Cabinet air enters a cooling unit through holes in its rear panel and should all go through the cooling coil right behind them. Your part closes the gap round the coil. The coil drips, and that water must fall into the tray below; none may be led past it.

Origin at the centre of the coil's face, x across, z up, in mm:

- Coil: fins 112.6 wide, 100 high. At each side a 1 mm steel end plate, flush with the fins, covers x = 56.3 to 57.3.
- Panel: parallel to the coil's face, 7.3 away. Its holes lie within x = ±53, z = -40 to 42.
- Tray: rim at z = -48. A rib inside it runs along the fins' whole width and ends 0.5 below them, so that little air passes under the coil. Foam fills the space between tray and panel.

The panel is taken off for service and must go back without adjustment. Air is at -40 to +55 °C and often wet. Yearly need: 3,000.

The gap has to be closed on three sides and left open on the fourth, so the seal is an upside-down U. A bar along the bottom would catch the drops and could lead them past the tray. The tray's rib holds back the air there.

Closed-cell EPDM foam does not soak up water. At 10 thick it is squeezed by 27 % in the 7.3 gap, which takes up tolerances each time the panel is refitted. It is self-adhesive on the panel and die cut.

The legs run from x = 54 to 66, so they bear on the end plates and on the outer 2.3 of the fins at each side, still outside the panel's holes. The top bar covers z = 42 to 52: it starts where the panel's holes end and presses on the top of the coil. The legs are 12 wide and the bar 10, no less than the foam is thick, so they do not tip over when squeezed. The legs end at z = -47.5, just above the tray's rim.

The panel can sit 0.4 to one side in its screw holes, and foam stuck on by hand is easily 1 off: together 1.4. With a window 112 wide, about as wide as the fins, the legs would overlap the end plates by only 1.3, and a slit could open beside one plate. The window is therefore 108 wide. The legs overlap the plates by 3.3, of which 1.9 is left at the worst. The fins that they cover reach 2.5 below them to drip into the tray.

The model, in FreeCAD:

```python
"""Inlet seal. Its legs bear on the end plates; it is open below, so that the fins drain into the tray.

It is drawn lying flat: y here is the brief's z, and z runs through the foam, from the coil's side at 0 to the panel's at 10."""

import FreeCAD as App
import Part
from FreeCAD import Vector

STEP = 146
EVAP_Z = 212
EVAP_H = 100
TRAY_H = 18


def corners(x0, x1, y0, y1):
    return [Vector(x0, y0), Vector(x1, y0), Vector(x1, y1), Vector(x0, y1)]


outline = corners(-66, 66, STEP + TRAY_H + 0.5 - EVAP_Z, 52)
t = 10
windows = [(0, -8, 108, EVAP_H)]  # narrower than the fins, so that the legs cover the end plates even if the foam sits 1.4 aside

pad = Part.Face(Part.makePolygon(outline + outline[:1])).extrude(Vector(0, 0, t))
for x, y, w, h in windows:
    pad = pad.cut(Part.makeBox(w, h, t, Vector(x - w / 2, y - h / 2, 0)))
pad = pad.makeFillet(1, [e for e in pad.Edges if e.BoundBox.ZLength > t / 2])

result = pad
Part.show(result)
```
